A toy puppy moves by locking one rear wheel while the other rolls ahead. Design that wheel: two a toy, 200,000 a year. It may roll back no more than 2 mm at the floor before it locks, and must run freely forward, dry.

Datum is the wheel's middle plane on its axle, a fixed steel pin of 2.0 mm, 9 mm above the floor. Bosses leave 12.6 mm of width, and the chamber has a radius of 9.6 mm. The wheel carries a soft tyre, 18 mm outside, 4 mm wide, with a 14.4 mm bore as made, centred on the datum.

A pawl falls on the wheel from above, between 2.7 and 4.9 mm outward of the datum. It swings on a pin 6.8 mm behind the axle and 10.3 mm above it, with 0.2 mm of play. Its nose is 0.3 mm wide at the tip and 0.95 mm wide 0.65 mm higher up, and the tip reaches in to a radius of 7.95 mm. It pushes with up to 3.5 N.

Rolling back 2 mm on a 9 mm radius is 12.7°. Ribs 12° apart look fine enough, but the pawl swings on an arc, and drops off a rib past the place where its nose locks. With 30 ribs that adds 2.5°: the wheel could roll back 14.5° or 2.3 mm, and 2.5 mm with the pawl's play, up to 0.5 mm too far. So the wheel has 40 ribs, 9° apart, with narrower gaps. They lock within 9° + 1.5° = 10.5° or 1.65 mm, and within 1.9 mm with the play.

The ribs stand on the outer shoulder, 17.2 mm across, so they stay clear of the floor inside the 18 mm tyre. The gaps are 0.95 mm deep, 0.6 mm wide at the root and 0.9 mm at the top. They stop the pawl's nose about 0.1 mm short of its full reach, at a radius of 8.1 mm, where it still reaches 0.5 mm down a rib's side. A rib is 0.6 mm thick at its root: 3.5 N at its very top gives 25 MPa over the pawl's width, which acetal bears.

The tyre stretches into a groove of 14.8 mm diameter. A tapered lip, 0.55 mm high, lets it slide on from the inner side and then keeps it there.

Acetal runs dry on the steel axle, with a 2.2 mm bore. It is injection moulded: the rib gaps draw sideways, but the groove is an undercut and needs two slides. Both sides are cored to a 1.8 mm web.

The model, in CadQuery:

```python
"""Rear wheel. The ribs on its outer shoulder are the ratchet; a lip on the inner one keeps the tyre on"""

import cadquery as cq

WHEEL_W = 12
AXLE_D = 2
WHEEL_BORE = 2.2
RIBS = 40  # 30 would let the wheel roll back more than 2 mm
RIB_D = 17.2
RIB_ROOT_D = 15.3
RIB_GAP = (0.93, 0.6)  # widths 0.1 mm above the ribs' tops, and at their root
TYRE_W = 4
TYRE_BORE = 14.8
TYRE_LIP = 0.55
PAWL_TIP_ANGLE = 78
SIDES = (1, -1)


def turned(profile):
    """A profile of (radius, height) revolved about the Z axis."""
    return cq.Workplane("XZ").polyline(profile).close().revolve(360, (0, 0), (0, 1))


def wheel_coring(radius, way, mouth):
    hub = AXLE_D / 2 + 1.4
    return turned([(hub, way * 0.9), (radius, way * 0.9), (radius + 0.1, way * mouth), (hub - 0.1, way * mouth)])


r, half, seat, bore = RIB_D / 2, WHEEL_W / 2, TYRE_BORE / 2, WHEEL_BORE / 2
wheel = turned([(bore, -half), (seat - 0.7, -half), (seat + TYRE_LIP, -TYRE_W / 2 - 0.6), (seat + TYRE_LIP, -TYRE_W / 2), (seat, -TYRE_W / 2), (seat, TYRE_W / 2),
                (r, TYRE_W / 2), (r, half - 1.6), (r - 1.4, half), (bore, half)])

rib_gap = (
    cq.Workplane("XY", origin=(0, 0, TYRE_W / 2))
    .polyline([(RIB_ROOT_D / 2, -RIB_GAP[1] / 2), (r + 0.1, -RIB_GAP[0] / 2), (r + 0.1, RIB_GAP[0] / 2), (RIB_ROOT_D / 2, RIB_GAP[1] / 2)])
    .close()
    .extrude(half)
    .val()
)
wheel = wheel.cut(
    cq.Workplane("XY")
    .polarArray(0, PAWL_TIP_ANGLE, 360, RIBS)
    .eachpoint(lambda loc: rib_gap.moved(loc))
)

for way in SIDES:
    wheel = wheel.cut(wheel_coring(seat - 1.8, way, half + 1))

result = wheel
```
